- One per machine, 100 a year: keeps the push of a waste hose on a drain pipe from bending the thin gutter of a catch bowl.
- Datum: spindle axis, y rearward; deck top, z = 0.
- Bowl, 1 mm stainless 304: outer wall at y 153. Its flange's underside is at z −2.5. The gutter's outside is an arc of 13 mm radius round y 140, z −77.9.
- Pipe, 10 mm stainless 304: rear side at y 145, straight from z −89.9 to −100, then bending rearward. A weld bead rings it at the gutter.
- Load: 60 N forward on the pipe's end at z −120.
- Cabinet's rear wall: inner face at y 171.5.
- Spilled solvent may wet the outside if a seam leaks.

The push acts 42 mm below the point where the bowl's upright wall begins, so the brace has to reach past the gutter and up that wall. A flat plate standing in the plane of the push does this with no bend.

It is laser cut from 1.5 mm 304, which welds to both neighbours. It follows the gutter's arc, then runs up the wall from z −78 to −6, which gives a 72 mm seam on the strong part of the bowl. Its foot ends at z −100, where the pipe's bend begins. A 3 mm cope clears the weld bead.

Beside the wall it is 11 mm wide, leaving 7.5 mm to the cabinet. There, 60 N × 42 mm on a modulus of 30 mm³ gives 84 MPa if the gusset carries everything. The 7 mm edge on the pipe is weaker: 60 N × 24 mm on 12 mm³ gives 120 MPa, still well under the yield of 304.

The part in build123d (millimetres):

```python
"""Drain gusset. It leads the push of a hose from the pipe into the well's wall, past the thin gutter. The deck's top is z = 0."""

import math
from build123d import *

HEIGHT = 275
SHEET = 1.5
WELL_D = 304
WELL_DEPTH = 93
WELL_CROWN_D, WELL_CROWN_DEPTH, WELL_GUTTER_R = 104, 70, 12
DRAIN_D = 10
DRAIN_BEND_R = 20
GUSSET_W, GUSSET_TOE, GUSSET_DEPTH, GUSSET_COPE = 11, 5, 6, 3  # braces the drain pipe
HATCH_Z = 76
DRAIN_AT = (0, 79)
SPUN_T = 1
WELL_CORNER = math.atan2((WELL_D - WELL_CROWN_D) / 2, WELL_DEPTH - WELL_CROWN_DEPTH)
DRAIN_Y, DRAIN_DEPTH = WELL_D / 2 - WELL_GUTTER_R, WELL_DEPTH + WELL_GUTTER_R * (1 - 1 / math.tan(WELL_CORNER / 2))  # the lowest line of the well's gutter
DRAIN_DROP = HEIGHT - DRAIN_DEPTH - HATCH_Z - DRAIN_AT[1]

pipe_y, wall_y = DRAIN_Y + DRAIN_D / 2, WELL_D / 2 + SPUN_T
foot_z, gutter_z = DRAIN_BEND_R - DRAIN_DEPTH - DRAIN_DROP, WELL_GUTTER_R - DRAIN_DEPTH
with BuildPart() as gusset:
    with BuildSketch(Plane.YZ):
        Polygon((pipe_y, foot_z), (pipe_y + GUSSET_TOE, foot_z), (wall_y + GUSSET_W, -WELL_DEPTH), (wall_y + GUSSET_W, -GUSSET_DEPTH),
                (wall_y, -GUSSET_DEPTH), (wall_y, gutter_z), (pipe_y, gutter_z), align=None)
        with Locations((DRAIN_Y, gutter_z)):
            Circle(WELL_GUTTER_R + SPUN_T, mode=Mode.SUBTRACT)
        with Locations((pipe_y, -DRAIN_DEPTH)):
            Circle(GUSSET_COPE, mode=Mode.SUBTRACT)  # room for the pipe's bead
    extrude(amount=SHEET / 2, both=True)

result = gusset.part
```
